A breaker truck's front beam is latched into its cubicle at each end by a sliding bolt; 3,000 of these are needed a year. Distances are from the middle of the truck. The beam ends at 326 mm, in a plate with a slot 20.4 mm high and 6.4 mm wide. A guide from 128 to 132 mm has a slot 8.4 by 6.4 mm. The bolt must stand 12 to 17 mm out of the beam, and disappear into it when the handle is drawn 15 mm. The handle's two legs, tapped M4, meet it at 190 and 280 mm. A coil spring, 10.9 mm inside and 48 mm long as fitted, pushes it outward from the guide. Once the truck is racked away from the beam, a strut that reaches to 123 mm springs in behind the bolt's inner end, and must keep it from being drawn. Racking can load it with 4.2 kN front to rear, 7 mm outside the beam.

The two slots give the section: 6 mm plate, 20 mm high at the beam's end and 8 mm at the guide, with 0.4 mm of play. All the features lie in one plane, so it is laser-cut, with two 4.3 mm holes for the handle's screws, and zinc-plated.

The tip is at 340.5 mm. It stands out 14.5 mm, and after a 15 mm pull it is 0.5 mm inside the beam. Its corners are rounded to 4 mm to find the cubicle's slot.

The step from 20 to 8 mm lies at 180 mm, 48 mm from the guide, and serves as the spring's seat. The 8 by 6 mm tail measures 10 mm across its corners, so the spring slides over it. It ends at 124 mm, 4 mm past the guide, so it stays guided with the bolt fully out. That leaves the strut 1 mm of room to spring in; the bolt can then be drawn only 1 mm, and still stands out 13.5 mm.

At 4.2 kN and 7 mm the bending stress is 29.4 N m over 120 mm³, or 245 MPa. S235 would yield, so I use S355.

The part in build123d (millimetres):

```python
"""Tongue."""

from math import acos, sin, tan
from build123d import *

RIGHT = (1, 0, 0)
REAR = (0, 1, 0)
UP = (0, 0, 1)
TONGUE_T = 6
TONGUE_TIP = 340.5
TONGUE_SHOULDER = 180
TONGUE_TAIL = 124
HANDLE_XS = (190, 280)


def outline(*corners):
    """A face through corners (u, v), or (u, v, radius) where they are rounded."""
    runs = []
    for before, corner, after in zip(corners[-1:] + corners[:-1], corners, corners[1:] + corners[:1]):
        at = Vector(corner[:2])
        if len(corner) < 3:
            runs.append([at])
            continue
        a, b = (Vector(before[:2]) - at).normalized(), (Vector(after[:2]) - at).normalized()
        half, radius = acos(a.dot(b)) / 2, corner[2]
        runs.append([at + a * (radius / tan(half)), at + (a + b).normalized() * (radius / sin(half) - radius), at + b * (radius / tan(half))])
    return contour(*runs)


def contour(*runs):
    """A face through runs of one point, or of three on an arc, with straight lines between them."""
    edges = []
    for run, following in zip(runs, runs[1:] + runs[:1]):
        if len(run) == 3:
            edges.append(Edge.make_three_point_arc(*run))
        if (Vector(run[-1]) - Vector(following[0])).length > 1e-6:
            edges.append(Edge.make_line(run[-1], following[0]))
    face = Face(Wire(edges))
    return face if face.normal_at().Z > 0 else -face


def disc(at, d):
    return Face(Wire.make_circle(d / 2, Plane(origin=(*at, 0))))


def pad(axis, faces, start, end, mode=Mode.ADD, draft=0):
    """Extrudes sketches in (y, z), (x, z) or (x, y) along X, Y or Z; with draft they narrow toward end."""
    plane = {"X": Plane.YZ.offset(start), "Y": Plane.XZ.offset(-start), "Z": Plane.XY.offset(start)}[axis]
    way = Vector({"X": RIGHT, "Y": REAR, "Z": UP}[axis]) * (1 if end > start else -1)
    placed = [plane * face for face in (faces if isinstance(faces, list) else [faces])]
    extrude([face if face.normal_at().dot(way) > 0 else -face for face in placed], abs(end - start), dir=way, taper=draft, mode=mode)


def pocket(axis, faces, start, end, draft=0):
    pad(axis, faces, start, end, Mode.SUBTRACT, draft)


def drill(axis, places, d, start, end):
    pocket(axis, [disc(at, d) for at in places], start, end)


upper = [(TONGUE_TIP, 10, 4), (TONGUE_SHOULDER, 10), (TONGUE_SHOULDER, 4), (TONGUE_TAIL, 4, 1)]
with BuildPart() as part:
    pad("Y", outline(*upper, *[(u, -v, *r) for u, v, *r in upper[::-1]]), -TONGUE_T / 2, TONGUE_T / 2)
    drill("Y", [(x, 0) for x in HANDLE_XS], 4.3, -TONGUE_T / 2, TONGUE_T / 2)

result = part.part
```
